Two freely turning discs, one above the sheet and one below on opposite sides of the cut, shear painted steel to 0.7 mm and 400 MPa and aluminium to 1.0 mm as a slitter is pushed along by hand. Their axes are 79 mm apart and their edges must overlap by 1 mm, each cutting face running 0.03 mm from the cut plane; each disc turns on a double-row ball bearing of 30 mm outside diameter and 14 mm width whose near face is 2.03 mm from that plane, inside a pocket of 82 mm diameter, and a folding leaf begins 17 mm from the plane. The cut presses the discs apart with about 320 MPa x 0.7 x 1.9 / 2 = 213 N, 1.9 mm being the length under shear; they work outdoors, and 4,000 discs serve a year's production.

With axes 79 mm apart, a 1 mm overlap needs discs of 80 mm. The edge has to stay sharp in 400 MPa steel, so the disc is D2, turned with stock, hardened in air, then ground on hub, cutting face, rim, bearing seat and the shoulder that stops the bearing. Grinding after hardening removes the distortion, which a gap of 0.03 mm to the cut plane would not allow.

The cutting face is flat, and the rim falls back from it at 10 degrees, so the edge meets the sheet first. A 2 mm lip stops the bearing and so fixes the distance from bearing to cutting face. Its 24 mm bore leaves the inner ring free.

The seat is 29.98 mm, a light press on the 30 mm bearing. A relief 1.5 mm wide at the lip lets the grinding wheel run out. The rim is 12 mm thick, and a hub of 40 mm diameter rises to 14 mm, with 5 mm of wall round the bearing.

CAD program (CadQuery, mm):

```python
"""Knife. The cutting face lies on z = 0; the rim is bevelled back from the edge, and the bearing's seat ends in a relief for the wheel."""

import cadquery as cq
from math import radians, tan

KNIFE_D, KNIFE_THICK, KNIFE_RELIEF = 80, 12, 10
BEARINGS = {3200: (10, 16, 30, 14), 688: (8, 10.6, 16, 5)}  # bore, inner ring, outside and width, to ISO 15
BEARING_D = BEARINGS[3200][2]
KNIFE_SEAT_D = BEARING_D - 0.02  # press seat for a double-row angular contact bearing 3200, which keeps the knife from rocking
KNIFE_LIP_D, KNIFE_LIP = 24, 2
KNIFE_HUB_D, KNIFE_HUB = 40, 14
SEAT_LEAD, SEAT_RELIEF = 0.5, (1.5, 0.3)

r, seat, (relief, sunk) = KNIFE_D / 2, KNIFE_SEAT_D / 2, SEAT_RELIEF
rim = [(r, 0), (r - KNIFE_THICK * tan(radians(KNIFE_RELIEF)), KNIFE_THICK)]
hub = [(KNIFE_HUB_D / 2 + KNIFE_HUB - KNIFE_THICK, KNIFE_THICK), (KNIFE_HUB_D / 2, KNIFE_HUB)]
lead_in = [(seat + SEAT_LEAD, KNIFE_HUB), (seat, KNIFE_HUB - SEAT_LEAD)]
undercut = [(seat, KNIFE_LIP + relief), (seat + sunk, KNIFE_LIP + relief), (seat + sunk, KNIFE_LIP)]
section = [(KNIFE_LIP_D / 2, 0), *rim, *hub, *lead_in, *undercut, (KNIFE_LIP_D / 2, KNIFE_LIP)]
knife = cq.Workplane("XZ").polyline(section).close().revolve(360, (0, 0, 0), (0, 1, 0))

result = knife
```
